This part closes the front of a small robot's floor pan, behind a cosmetic nose, and carries two lamps. Sizes in mm: x from the centreline, y ahead of mid-wheelbase, z above ground.
- Pan: floor underside z = 61, outer wall faces x = ±173; its front edges will be trimmed to suit. Its top ledges, undersides at z = 147.6, start at y = 270, outside x = ±145, and widen inward to x = ±135 by y = 254.
- Nose: its flat back passes y = 281.5 at z = 93 and leans forward 12° going up. Four M4 studs, 5.5 mm across at the foot, point rearward at x = ±35 and ±95, z = 114, and need room for adjustment. Below z = 86 the nose is open between its legs, to about x = ±116 at the foot.
- Lamps: undersides at z = 136.5, M3 screws at x = ±97 and ±116, y = 269.
- Deck underside z = 151.1; tyres start at x = ±195.5.
- Belts run behind the corners: no 12.5 mm ball may pass. Air should.
- Drips, kerb knocks; 500 a year.

It must join the pan, so I make it of the same kind of sheet, 1.52 mm steel, laser cut, folded and welded in. At 500 a year a press tool isn't worth having.

The middle panel lies flat against the nose's back. Two corner panels fold rearward from it along slanting lines, from x = 154 at the foot to x = 114 near the top, and end in 19 mm laps on the outside of the pan's walls, where a spot welder reaches. A shelf folds back at z = 136.5 and takes clinch nuts for the lamp screws.

The 3 mm holes at 6 mm pitch let air in and keep fingers out. On the middle panel they fill little more than the part the nose leaves open. Each corner rises in a tab to z = 143, which leaves 8.1 mm under the deck, less than the 12.5 mm ball. The stud holes are 7 mm, so the nose can shift 0.75 mm any way while it is lined up.

The model, in CadQuery:

```python
"""Front grille. The robot's front points to -y, so distances ahead of mid-wheelbase are negative here."""

import math
import cadquery as cq

SHEET = 1.52
CLINCH = {3: (4.2, 6.3, 1.5), 4: (5.4, 7.9, 2)}  # clinch nuts: shank, body, height
TUB_X, FLOOR_Z, LEDGE_X = 173, 61, 135
FLOOR_IN = FLOOR_Z + SHEET
GRILLE_FOOT_Z, LAP_FOOT_Z = 61.5, 58.5
LEDGE_Y = -254
MESH_D, MESH_PITCH, MESH_RISE = 3, 6, 5.2
STUD_HOLE = 7  # lets the nose be set to the deck
CREASE, NOSE_LEAN = (121, -283, 93), 12
NOSE_LEG_X = 116.5
NOSE_ARCH = (102, 86)
NOSE_STUDS, NOSE_STUD_Z = (-95, -35, 35, 95), 114
GRILLE_FOOT_X, GRILLE_TOP, GRILLE_CORNER_Y, GRILLE_LAP = 154, (114, 130), -256, 19
GUARD_X, GUARD_Z = (136, 166), 143  # each corner rises behind its lamp, and keeps fingers from the belt
LAMP_Z = 136.5
LAMP_SCREWS = [(97, -269), (116, -269)]
SIDES = (1, -1)


def tan(degrees):
    return math.tan(math.radians(degrees))


def flipped(corners):
    return [(-c[0], *c[1:]) for c in corners]


def both(corners):
    """A symmetric outline from its +x half."""
    return [*corners, *flipped(corners)[::-1]]


def through(a, b, c, outward):
    """The plane through three points, with a level x axis."""
    normal = (cq.Vector(b) - cq.Vector(a)).cross(cq.Vector(c) - cq.Vector(a)).normalized()
    normal = normal * math.copysign(1, normal.dot(cq.Vector(outward)))
    return cq.Plane(a, xDir=cq.Vector(0, 0, 1).cross(normal), normal=normal)


def on(plane, x=None, y=None, z=None):
    """The point of a plane that has the two given coordinates."""
    point = [x, y, z]
    k = point.index(None)
    point[k] = 0
    point[k] = (plane.origin - cq.Vector(*point)).dot(plane.zDir) / plane.zDir.toTuple()[k]
    return tuple(point)


def folded(t, outward, *panels):
    """Sheet t thick behind flat panels. A fourth number rounds a corner; an edge shared with an earlier panel is a bend of inside radius t."""
    rims = [[cq.Vector(*c[:3]) for c in panel] for panel in panels]
    winds = [sum((a.cross(b) for a, b in zip(rim, rim[1:] + rim[:1])), cq.Vector()).normalized() for rim in rims]
    normals = [winds[0] * math.copysign(1, winds[0].dot(outward))]
    flats, solids = [list(rim) for rim in rims], []

    def inward(k, i):
        return winds[k].cross(rims[k][i] - rims[k][i - 1]).normalized()

    def set_back(k, i, distance):
        for end, beyond in ((i - 1, i - 2), (i, (i + 1) % len(rims[k]))):
            way = rims[k][beyond] - rims[k][end]
            flats[k][end] = rims[k][end] + way * (distance / way.dot(inward(k, i)))
        return flats[k][i - 1], flats[k][i]

    for child, rim in enumerate(rims[1:], 1):
        parent, i, j = next((k, i, j) for k in range(child) for i in range(len(rims[k])) for j in range(len(rim))
                            if all(min((p - rim[j]).Length, (p - rim[j - 1]).Length) < 1e-6 for p in (rims[k][i], rims[k][i - 1])))
        normal, back, onward = normals[parent], inward(parent, i), inward(child, j)
        along = normal.cross(back)
        normals.append(along.cross(onward))
        angle, convex = math.degrees((back * -1).getAngle(onward)), onward.dot(normal) < 0
        distance = (2 * t if convex else t) * tan(angle / 2)
        spans = [sorted((p - rim[j]).dot(along) for p in set_back(*edge, distance)) for edge in ((parent, i), (child, j))]
        start = rim[j] + back * distance
        a, b = start + along * max(s[0] for s in spans), start + along * min(s[1] for s in spans)
        centre = start + normal * (-2 * t if convex else t)
        section = cq.Face.makeFromWires(cq.Wire.makePolygon([a, b, b - normal * t, a - normal * t], close=True))
        solids.append(cq.Solid.revolve(section, angle, centre, centre + normal.cross(normals[child])))
    for panel, flat, normal in zip(panels, flats, normals):
        face = cq.Face.makeFromWires(cq.Wire.makePolygon(flat, close=True))
        for corner, point in zip(panel, flat):
            if len(corner) > 3:
                nearest = min(face.Vertices(), key=lambda v: (v.Center() - point).Length)
                face = face.fillet2D(corner[3], [nearest])
        solids.append(cq.Solid.extrudeLinear(face, normal * -t))
    return cq.Workplane(obj=solids[0].fuse(*solids[1:]).clean())


def mesh(plane, low, high):
    """Staggered hole centres on a plane, between two level rows that are given by their ends."""
    (a, b), (c, d) = ([plane.toLocalCoords(cq.Vector(*p)) for p in row] for row in (low, high))
    holes = []
    for row in range(int((c.y - a.y) / MESH_RISE) + 1):
        share = row * MESH_RISE / (c.y - a.y)
        left, right = sorted((a.x + (c.x - a.x) * share, b.x + (d.x - b.x) * share))
        holes += [(u, a.y + row * MESH_RISE) for k in range(-40, 40) if left <= (u := (k + row % 2 / 2) * MESH_PITCH) <= right]
    return holes


NOSE = through((0, *CREASE[1:]), CREASE, (0, CREASE[1] - tan(NOSE_LEAN), CREASE[2] + 1), (0, -1, 0))
GRILLE = cq.Plane(NOSE.origin - NOSE.zDir * SHEET, xDir=NOSE.xDir, normal=NOSE.zDir)
GRILLE_FOLD = [on(GRILLE, x=GRILLE_FOOT_X, z=GRILLE_FOOT_Z), on(GRILLE, x=GRILLE_TOP[0], z=GRILLE_TOP[1])]
CORNER = through(*GRILLE_FOLD, (TUB_X + SHEET, GRILLE_CORNER_Y, LAP_FOOT_Z), (1, -1, 0))

lap_x, rim_z = TUB_X + SHEET, LAMP_Z - 2
shelf_edge = on(GRILLE, x=GRILLE_TOP[0] - 8, z=LAMP_Z)
corner_edge = [on(CORNER, x=lap_x, z=rim_z), on(CORNER, x=lap_x, z=LAP_FOOT_Z)]
face = both([*GRILLE_FOLD, on(GRILLE, x=shelf_edge[0], z=GRILLE_TOP[1]), shelf_edge])
guard = [on(CORNER, x=GUARD_X[0], z=rim_z), *[(*on(CORNER, x=x, z=GUARD_Z), 2) for x in GUARD_X], on(CORNER, x=GUARD_X[1], z=rim_z)]
corner = [*GRILLE_FOLD, on(CORNER, x=GRILLE_TOP[0] + 5, z=GRILLE_TOP[1]), on(CORNER, x=GRILLE_TOP[0] + 6, z=rim_z), *guard, *corner_edge]
lap = [*corner_edge, *[(x, y + GRILLE_LAP, z, 1) for x, y, z in corner_edge[::-1]]]
shelf = both([shelf_edge, (shelf_edge[0], shelf_edge[1] + 7, LAMP_Z), (LEDGE_X - 5, LEDGE_Y - 9, LAMP_Z), (LEDGE_X - 5, LEDGE_Y - 4, LAMP_Z, 1)])
grille = folded(SHEET, GRILLE.zDir, face, corner, flipped(corner), lap, flipped(lap), shelf)

face_holes = (
    cq.Workplane(GRILLE)
    .pushPoints(mesh(GRILLE, *[[on(GRILLE, x=s * NOSE_LEG_X, z=z) for s in SIDES] for z in (FLOOR_IN + 3, NOSE_ARCH[1] + 2)]))
    .circle(MESH_D / 2)
    .pushPoints([GRILLE.toLocalCoords(cq.Vector(*on(GRILLE, x=x, z=NOSE_STUD_Z))).toTuple() for x in NOSE_STUDS])
    .circle(STUD_HOLE / 2)
    .extrude(-SHEET)
)
rows = [[on(CORNER, x=lap_x - 5, z=z), on(CORNER, y=on(GRILLE, x=0, z=z)[1] + 6, z=z)] for z in (FLOOR_IN + 3, GRILLE_TOP[1] - 1)]
holes = cq.Workplane(CORNER).pushPoints(mesh(CORNER, *rows)).circle(MESH_D / 2).extrude(-SHEET)
screw_holes = (
    cq.Workplane("XY", origin=(0, 0, LAMP_Z))
    .pushPoints(both(LAMP_SCREWS))
    .circle(CLINCH[3][0] / 2)
    .extrude(-SHEET)
)

result = grille.cut(face_holes).cut(holes).cut(holes.mirror("YZ", (0, 0, 0))).cut(screw_holes)
```
